- Job: on a robot's foot, it keeps a stop pin's axle in, guides the pin fore and aft, and carries the pin's rubber boot.
- Datum: the foot's flat top beside the pin; the upright pin's centre is the origin.
- Pin: 24 mm across. It tilts 13° to either side on an axle 59 mm below the top. The foot takes the blow, and the bracket must not.
- Axle: 12 mm, lying fore and aft. Its front end stands 23 mm ahead of the pin's centre, 1 mm proud of the foot's front face.
- Foot: 88 mm wide at the front, with a rounded top edge. Two M8 threads lie 47 mm behind the pin, 33 mm to either side.
- Boot: two M4 screws 28 mm behind the pin, 54 mm to either side. Its base is 108 mm wide and 50 mm fore and aft; the rim it stands on starts 42.5 mm to either side of the pin and 20 mm ahead of it.
- It must come off for a bent pin to be changed.
- Spatter and grinding dust; 450 a year.

One bent angle does all three jobs: its top carries the boot and guides the pin, and its front leg shuts the axle in. It is 5 mm S235, laser-cut, bent once, milled, tapped and zinc-plated.

- The front leg lies against the axle's end and reaches 83 mm down, well past it.
- The slot for the pin is 25 mm wide, so it guides with 0.5 mm on either side. It is 58 mm long. At full tilt the pin's flank is 27.1 mm from the middle at the sheet's upper face, so it never touches the end, and the foot takes the blow. The slot's front edge lies only 5.5 mm from the start of the bend, which would pull it out of shape, so the slot is milled after bending.
- The top is 86 mm wide. Two narrow wings reach out to the boot's screws, where 5 mm of sheet gives an M4 thread seven turns.
- The top is too small for the boot's rim. In front the rim hangs 0.2 to 2.9 mm clear over the bend, and at its sides only 0.5 mm of it rests on the sheet, so a boot laid on dry would let dust in. It is therefore bedded on the bracket in a 4 mm bead of elastic sealant all round, which fills the gap over the bend and, at the sides, the corner between rim and sheet edge. The sealant is a neutral-curing one, as the acid from others attacks zinc. Boot and bracket come off together, so the bead stays whole when a pin is changed; only a new boot needs a new bead.
- Two M8 screws hold it. With them out, axle and pin are free.

The model, in build123d:

```python
"""Stop bracket. It keeps the axle in, guides the pin and carries the boot.

x runs forward from the robot's turning axis and z up from the foot's sole, so the brief's origin is at x = 284, z = 143.
The boot is bedded on it in sealant, which is not drawn.
"""

import math
from collections import namedtuple
from build123d import *

LEAD_IN = 0.8
CLEARANCE = {3: 3.4, 4: 4.5, 5: 5.5, 6: 6.6, 8: 9, 10: 11, 12: 13.5, 16: 18.5}


def polar(radius, angle, centre=(0, 0)):
    return centre[0] + radius * math.cos(math.radians(angle)), centre[1] + radius * math.sin(math.radians(angle))


def both(*spots):
    """Each spot and its mirror image across the first axis."""
    return [(u, side * v) for u, v in spots for side in (1, -1)]


def outline(*corners):
    """A flat shape through corners (u, v) or (u, v, radius)."""
    points, runs = [Vector(*c[:2]) for c in corners], []
    for k, corner in enumerate(corners):
        at = points[k]
        back, on = (points[k - 1] - at).normalized(), (points[(k + 1) % len(points)] - at).normalized()
        radius, half = sum(corner[2:]), math.radians(back.get_angle(on)) / 2
        reach = radius / math.tan(half)
        runs.append((at + back * reach, at + (back + on).normalized() * (radius / math.sin(half) - radius), at + on * reach) if radius else (at,))
    edges = [Edge.make_three_point_arc(*run) for run in runs if len(run) == 3]
    edges += [Edge.make_line(a[-1], b[0]) for a, b in zip(runs, runs[1:] + runs[:1]) if (a[-1] - b[0]).length > 1e-6]
    return Face(Wire(edges))


def oblong(u0, u1, v0, v1, radius=0):
    return outline((u0, v0, radius), (u1, v0, radius), (u1, v1, radius), (u0, v1, radius))


def belt(*wheels, grow=0):
    """The flat shape inside a belt laid anticlockwise round circles (u, v, radius); a negative radius presses it in from outside."""
    wheels = [(u, v, radius + grow) for u, v, radius in wheels]
    normals = [math.degrees(math.atan2(b[1] - a[1], b[0] - a[0]) - math.acos((a[2] - b[2]) / math.dist(a[:2], b[:2]))) for a, b in zip(wheels, wheels[1:] + wheels[:1])]
    edges = []
    for k, (u, v, radius) in enumerate(wheels):
        start, end, after = normals[k - 1], normals[k], wheels[(k + 1) % len(wheels)]
        wrap = (end - start) % 360 if radius > 0 else -((start - end) % 360)
        edges.append(Edge.make_three_point_arc(*(polar(radius, start + wrap * share, (u, v)) for share in (0, 0.5, 1))))
        edges.append(Edge.make_line(polar(radius, end, (u, v)), polar(after[2], end, after[:2])))
    return Face(Wire(edges))


def slot(start, end, width):
    return belt((*start, width / 2), (*end, width / 2))


def point(axis, level, u=0, v=0):
    return Vector(*{"x": (level, u, v), "y": (u, level, v), "z": (u, v, level)}[axis])


def plane(axis, level=0):
    return {"x": Plane.YZ, "y": Plane.XZ, "z": Plane.XY}[axis].shift_origin((0, 0, 0)).offset(-level if axis == "y" else level)


def pad(shape, axis, start, end, draft=0, edge=0, back_edge=0):
    """A sketch extruded from start to end, narrowing by draft, with a radius on the rim of either end."""
    face, way = plane(axis, start) * shape, point(axis, end - start)
    face = face if face.normal_at().dot(way) > 0 else -face
    solid = Solid.extrude_taper(face, way, draft) if draft else Solid.extrude(face, way)
    for radius, level in ((edge, end), (back_edge, start)):
        if radius:
            solid = solid.fillet(radius, [e for e in solid.edges() if all(abs((e @ t).dot(point(axis, 1)) - level) < 1e-3 for t in (0, 0.5, 1))])
    return solid


def rod(diameter, axis, start, end, u=0, v=0):
    return Solid.make_cylinder(diameter / 2, abs(end - start), Plane(point(axis, start, u, v), z_dir=point(axis, end - start)))


def cone(d_start, d_end, axis, start, end, u=0, v=0):
    return Solid.make_cone(d_start / 2, d_end / 2, abs(end - start), Plane(point(axis, start, u, v), z_dir=point(axis, end - start)))


def spun(corners, axis="z", u=0, v=0):
    """A half section, with corners (radius, level) or (radius, level, blend), revolved."""
    seam = Vector(1, 0, 0) if axis == "z" else Vector(0, 0, -1)
    half = Plane(point(axis, 0, u, v), x_dir=seam, z_dir=seam.cross(point(axis, 1))) * outline(*corners)
    return Solid.revolve(half, 360, Axis(point(axis, 0, u, v), point(axis, 1)))


Cut = namedtuple("Cut", "kind size axis top bottom spots", defaults=([(0, 0)],))


def machine(cuts, place=Location()):
    """Takes machined features out of the part being built; slanted ones are given on their own place."""
    for kind, size, axis, top, bottom, spots in cuts:
        inward = math.copysign(1, bottom - top)
        if kind == "pocket":
            tools = [pad(size.moved(Pos(*spot)), axis, top, bottom) for spot in spots]
        elif kind == "sink":
            tools = [cone(size, 2, axis, top, bottom, *spot) for spot in spots]
        elif kind == "seat":
            radius = size / 2
            tools = [spun([(0, top), (radius + LEAD_IN, top), (radius, top + inward * LEAD_IN), (radius, bottom), (0, bottom)], axis, *spot) for spot in spots]
        else:
            tools = [rod(size, axis, top, bottom, *spot) for spot in spots]
        add([tool.moved(place) for tool in tools], mode=Mode.SUBTRACT)


FOOT_TOE = 312
STOP_X = 284
STOP_PIVOT = 84
STOP_PIN = 24
STOP_FACE, STOP_SHEET, STOP_SEAT, STOP_BEND = FOOT_TOE, 5, 143, 5
STOP_SCREWS, BOOT_SCREWS = both((237, 33)), both((256, 54))
STOP_TILT = 13


def pin_reach(level):
    """How far the tilted stop pin's flank lies from the middle at a height."""
    return (level - STOP_PIVOT) * math.tan(math.radians(STOP_TILT)) + STOP_PIN / 2 / math.cos(math.radians(STOP_TILT))


STOP_BRACKET_BACK, STOP_BRACKET_LOW, STOP_BRACKET_HALF = 224, 60, (43, 36)
STOP_SLOT_HALF = round(pin_reach(STOP_SEAT + STOP_SHEET)) + 2
STOP_BRACKET_CUTS = [Cut("tap", 4, "z", STOP_SEAT + STOP_SHEET, STOP_SEAT, BOOT_SCREWS)]


def stop_slot():
    return oblong(STOP_X - STOP_PIN / 2 - 0.5, STOP_X + STOP_PIN / 2 + 0.5, -STOP_SLOT_HALF, STOP_SLOT_HALF, 4)


def stop_wings():
    return [slot((x, y / 2), (x, y), 16) for x, y in BOOT_SCREWS]


top, inner = STOP_SEAT + STOP_SHEET, STOP_FACE - STOP_SHEET
wide, narrow = STOP_BRACKET_HALF
with BuildPart() as bracket:
    section = outline((STOP_BRACKET_BACK, STOP_SEAT), (inner, STOP_SEAT, STOP_BEND), (inner, STOP_BRACKET_LOW), (STOP_FACE, STOP_BRACKET_LOW), (STOP_FACE, top, STOP_BEND + STOP_SHEET), (STOP_BRACKET_BACK, top))
    add(pad(section, "y", -wide, wide))
    shoulder = STOP_SEAT - STOP_BEND
    add(pad(outline((-narrow, STOP_BRACKET_LOW), (narrow, STOP_BRACKET_LOW), (wide, shoulder), (wide, top), (-wide, top), (-wide, shoulder)), "x", 200, 320), mode=Mode.INTERSECT)
    add([pad(wing, "z", STOP_SEAT, top) for wing in stop_wings()])
    add(pad(stop_slot(), "z", STOP_SEAT, top), mode=Mode.SUBTRACT)
    add([rod(CLEARANCE[8], "z", STOP_SEAT, top, *spot) for spot in STOP_SCREWS], mode=Mode.SUBTRACT)
    machine(STOP_BRACKET_CUTS)

result = bracket.part
```
